This is the blue cube of a hand-posed desk robot; every other piece pushes into it and turns there. Datum: middle of the underside, X across, Y to the back, Z up.

- Arms: pegs 10.8 mm across, 19 long, entering at x = ±25, y = −8, z = 16.3, along X.
- Legs: pegs 11.8 across, 9.5 long, entering the underside at x = ±12.7, y = −3.
- Arms and legs stop on their pegs' ends.
- Eyes: pegs 5.8 across, 14 long, entering the front at y = −19, x = ±10.6, z = 35; their flat backs, up to 16.5 across, seat on it.
- The eyes' peg also serves a mouth (front, x = 0, z = 12.5) and a hat (top, z = 50, y = −9).
- Play: 0.2 mm on diameter; 0.5 beyond the eye-type pegs' ends.
- A thumb on a hand puts 1,000 N·mm into an arm's socket.
- At most 35 g. Indoors, up to 35 °C. 100 a year, no tooling.

Solid, this block would weigh about 105 g, so I print it in PLA as a 1.2 mm skin on a sparse grid, which brings it to about 28 g and braces the socket walls. The drawing stays a plain block, 38 mm deep, with eight blind bores.

The play gives bores of 11, 12 and 6 mm. The arm's bore comes down to z = 10.8 and the leg's ends at 9.5, so 1.3 mm of wall remains between them.

It prints on its back. The eye and mouth sockets then stand upright; those for arms and legs lie, and get a teardrop roof toward the face, cut off 0.2 mm above the bore. The small hat socket stays round.

Entries flare by 0.5 mm to lead the pegs in, and the hat's by 1.2. The edges are rounded to 4.5 mm, which still leaves 0.5 mm of flat beside the arms' entries and keeps the eyes' backs on flat face.

The model, in build123d:

```python
"""Body. Origin in the middle of the underside; the face looks along -Y."""

from collections import namedtuple
from math import radians, sin
from build123d import *

BODY_W, BODY_D, BODY_H = 50, 38, 50
BODY_R = 4.5
HAT_Y, HAT_FLARE = -9, 1.2  # empty socket in the top, with a flared entry
MOUTH_Z = 12.5  # empty socket in the face
EYE_X, EYE_Z = 10.6, 35
SHOULDER_Y, SHOULDER_Z = -8, 16.3
HIP_X, HIP_Y = 12.7, -3
Plug = namedtuple("Plug", "bore depth length prong root tip")  # socket; peg's length; a prong's length and thicknesses
SMALL = Plug(6, 14.5, 14, 10, 2.3, 1.4)  # eyes, mouth and hat
SHOULDER = Plug(11, 19, 19, 10.5, 2.3, 1.4)
HIP = Plug(12, 9.5, 9.5, 8.7, 1.7, 1.2)  # short, since the shoulder's socket passes just above it
LEAD_IN = 0.5  # peg tips and socket entries
ROOF, ROOF_ANGLE = 0.2, 50  # shoulder and hip sockets print lying: a teardrop roof, cut off this far above the bore
FACE_Y = -BODY_D / 2
ON_AXIS = (Align.CENTER, Align.CENTER, Align.MIN)
BACK = (0, 1, 0)
HAT_SOCKETS = [Plane((0, HAT_Y, BODY_H), z_dir=(0, 0, -1))]
FACE_SOCKETS = [Plane((x, FACE_Y, z), z_dir=BACK) for x, z in ((0, MOUTH_Z), (-EYE_X, EYE_Z), (EYE_X, EYE_Z))]
SHOULDER_SOCKETS = [Plane((side * BODY_W / 2, SHOULDER_Y, SHOULDER_Z), x_dir=BACK, z_dir=(-side, 0, 0)) for side in (-1, 1)]
HIP_SOCKETS = [Plane((side * HIP_X, HIP_Y, 0), x_dir=BACK, z_dir=(0, 0, 1)) for side in (-1, 1)]


def socket(plug, flare=LEAD_IN, roofed=False):
    """The room of a flat-bottomed socket with its flared entry, from the origin along +Z; roofed: with a teardrop toward -X."""
    r = plug.bore / 2
    with BuildPart() as room:
        with BuildSketch():
            Circle(r)
            if roofed:
                eave, ridge = Vector(0, r).rotate(Axis.Z, ROOF_ANGLE), r / sin(radians(ROOF_ANGLE))
                Polygon(eave, (-ridge, 0), (eave.X, -eave.Y), align=None)
                Rectangle(2 * (r + ROOF), 2 * plug.bore, mode=Mode.INTERSECT)
        extrude(amount=plug.depth)
        Cone(r + flare, r, flare, align=ON_AXIS)
    return room.part


rooms = [(HAT_SOCKETS, socket(SMALL, HAT_FLARE)), (FACE_SOCKETS, socket(SMALL)),
         (SHOULDER_SOCKETS, socket(SHOULDER, roofed=True)), (HIP_SOCKETS, socket(HIP, roofed=True))]
with BuildPart() as body:
    Box(BODY_W, BODY_D, BODY_H, align=ON_AXIS)
    fillet(body.edges(), BODY_R)
    for entries, room in rooms:
        with Locations(*entries):
            add(room, mode=Mode.SUBTRACT)

result = body.part
```
